- Turns a toy motor's drive through a right angle, 3:1 down, and passes it to the next gear.
- Datum: the gear's axis; Z along it, with the motor's axis crossing at Z 0.
- Motor pinion: nylon, 8 teeth, module 0.5, 5.2 mm over the tips and 3.15 mm at the root, lying between 4.2 and 8.2 mm from this axis. The 2 mm motor shaft ends 1.5 mm from the axis.
- Next gear: nylon, 30 teeth, module 0.5, profile shift -0.4, 15.6 mm over the tips and 13.35 mm at the root, 10 mm away, between Z 4.5 and 7. It must turn three times slower. Its own pinion, 5.7 mm over the tips, lies between Z 0.9 and 4.5 and comes within 7.15 mm of this axis.
- Pin: fixed, steel, 2 mm.
- Case: inner wall at Z 7.6. A rest at Z 2.7 and a pad at Z 4.15 can hold the gear endwise.
- Speed up to 2,700 rpm; torque up to 3.9 mN·m with the motor stalled. Greased.
- Yearly quantity: 200,000.

Both neighbours are nylon, so this gear is acetal, a pair that runs quietly with little wear. Injection moulding forms both sets of teeth and the bore in one piece, on one axis.

The face carries 24 teeth, which gives 3:1 from 8. They lie between 5.8 and 6.75 mm from the axis, well within the pinion's length, so the motor's position along its shaft isn't critical. Their tips stop at Z 1.75, just clear of the pinion's root. Straight flanks, 0.25 mm wide at the tip and 1 mm at the root, are enough for a load of about 0.6 N at stall.

The disc behind them is 1.2 mm thick and runs between the case's rest and pad with 0.25 mm of total play, which keeps the teeth in mesh. A 10-tooth pinion rises from its back to Z 7.4. A short hub on the other side lengthens the 2.1 mm bore and ends at Z 1.55, clear of the motor shaft.

The model, in CadQuery:

```python
"""Crown gear."""

import math
import cadquery as cq

DRAFT = 0.75
MODULE, PRESSURE, SHIFT, BACKLASH = 0.5, 20, 0.4, 0.05
CROWN_TEETH = (24, 10)
PIN_BORE = 2.1
CROWN_Z = (1.75, 2.85, 4.05)
GEAR_TOP = 7.4
CROWN_RADII = (5.8, 6.8)
CROWN_TOOTH = (0.25, 1)
HUB_D = 3.8
CROWN_FOOT = 1.55


def polar(at, length, way):
    """The point so far from another, in the direction way (degrees)."""
    return at[0] + length * math.cos(math.radians(way)), at[1] + length * math.sin(math.radians(way))


def toothed(count, z0, z1):
    """An involute gear with a tooth on +X. Pinions are shifted outward, and wheels inward by as much."""
    shift, addendum = (SHIFT, 0.8) if count < 17 else (-SHIFT, 1)
    pitch, angle = MODULE * count / 2, math.radians(PRESSURE)
    base, tip, root = pitch * math.cos(angle), pitch + MODULE * (addendum + shift), pitch - MODULE * (1.25 - shift)

    def flank(radius, tooth, way):
        roll = math.acos(min(base / radius, 1))
        half = (math.pi / 2 + 2 * shift * math.tan(angle) - BACKLASH / MODULE) / count + math.tan(angle) - angle - math.tan(roll) + roll
        return polar((0, 0), radius, 360 * tooth / count + way * math.degrees(half))

    middle = (root + tip) / 2 + 0.1
    outline = cq.Workplane("XY", origin=(0, 0, z0)).moveTo(*flank(root, 0, -1))
    for k in range(count):
        if k:
            outline = outline.lineTo(*flank(root, k, -1))
        outline = (
            outline.threePointArc(flank(middle, k, -1), flank(tip, k, -1))
            .lineTo(*flank(tip, k, 1))
            .threePointArc(flank(middle, k, 1), flank(root, k, 1))
        )
    return outline.close().extrude(z1 - z0)


(tips, face, back), (inner, outer), (tip, root) = CROWN_Z, CROWN_RADII, CROWN_TOOTH

tooth = (
    cq.Workplane("YZ", origin=(inner, 0, 0))
    .polyline([(-tip / 2, tips), (tip / 2, tips), (root / 2, face), (-root / 2, face)])
    .close()
    .extrude(outer - inner - 0.05)
)
hub = cq.Workplane("XY", origin=(0, 0, CROWN_FOOT)).circle(HUB_D / 2).extrude(face - CROWN_FOOT, taper=-DRAFT)

gear = cq.Workplane("XY", origin=(0, 0, face)).circle(outer).extrude(back - face)
for k in range(CROWN_TEETH[0]):
    gear = gear.union(tooth.rotate((0, 0, 0), (0, 0, 1), 360 * k / CROWN_TEETH[0]))
gear = gear.union(toothed(CROWN_TEETH[1], back, GEAR_TOP)).union(hub)

result = gear.faces(">Z").workplane(origin=(0, 0, 0)).hole(PIN_BORE)
```
